- Inner half of a telescopic hand lever on a bar bender.
- One end joins the rounded back of a steel yoke permanently. That back is a half cylinder of 36 mm outside radius, 50 mm wide, its axis horizontal and across the lever. It ends 215 mm from the hinge.
- A 25 mm extension tube slides in the other end. In use 182 mm of it is inside; stored, it goes 225 mm further.
- A 6 mm upright pin with 36 mm between head and clip locks both positions.
- Pull: 495 N sideways, 908.5 mm from the hinge.
- Life: 15,000 full pulls.
- Painted; 2,000 a year.

Stored, the extension needs 182 + 225 = 407 mm of depth, so the tube is 420 mm long. A 32 x 3 mm tube has a 26 mm bore, 1 mm more than the extension, and its outside fits under the pin's clip.

The joint at the yoke decides the wall. The moment there is 495 N x 693.5 mm = 343 N m, and 1,815 mm³ gives 189 MPa. At a weld fatigue class of 45 MPa that is 2,000,000 x (45/189)³ ≈ 27,000 pulls. A 2 mm wall would reach 258 MPa and about 11,000, which is too few.

The tube is S355, sawn, with its end coped to the 36 mm radius so that the fillet weld has a close gap all round. Then it is powder coated. The 6.5 mm locking hole is 20 mm from the open end and upright, so it lies on the neutral axis of a sideways pull.

The part in FreeCAD (millimetres):

```python
"""Lever tube. Runs along x from the swing yoke's crown, to which its end is coped."""

import FreeCAD as App
import Part
from FreeCAD import Vector

STRAP_W = 50
STRAP_T = 8
SWING_GAP = 56
TUBE_D, TUBE_WALL, TUBE_L = 32, 3, 420
LOCK_HOLE, LOCK_FROM_END = 6.5, 20
SWING_R = SWING_GAP / 2 + STRAP_T

X, Y, Z = Vector(1, 0, 0), Vector(0, 1, 0), Vector(0, 0, 1)

crown = Part.makeCylinder(SWING_R, STRAP_W, Vector(-SWING_R, -STRAP_W / 2, 0), Y)
lock_hole = Part.makeCylinder(
    LOCK_HOLE / 2, 2 * TUBE_D, Vector(TUBE_L - LOCK_FROM_END, 0, -TUBE_D), Z
)

start = Vector(-SWING_R, 0, 0)
outer = Part.makeCylinder(TUBE_D / 2, TUBE_L + SWING_R, start, X)
bore = Part.makeCylinder(TUBE_D / 2 - TUBE_WALL, TUBE_L + SWING_R, start, X)
tube = outer.cut(bore).cut(crown).cut(lock_hole).removeSplitter()

result = tube
Part.show(result)
```
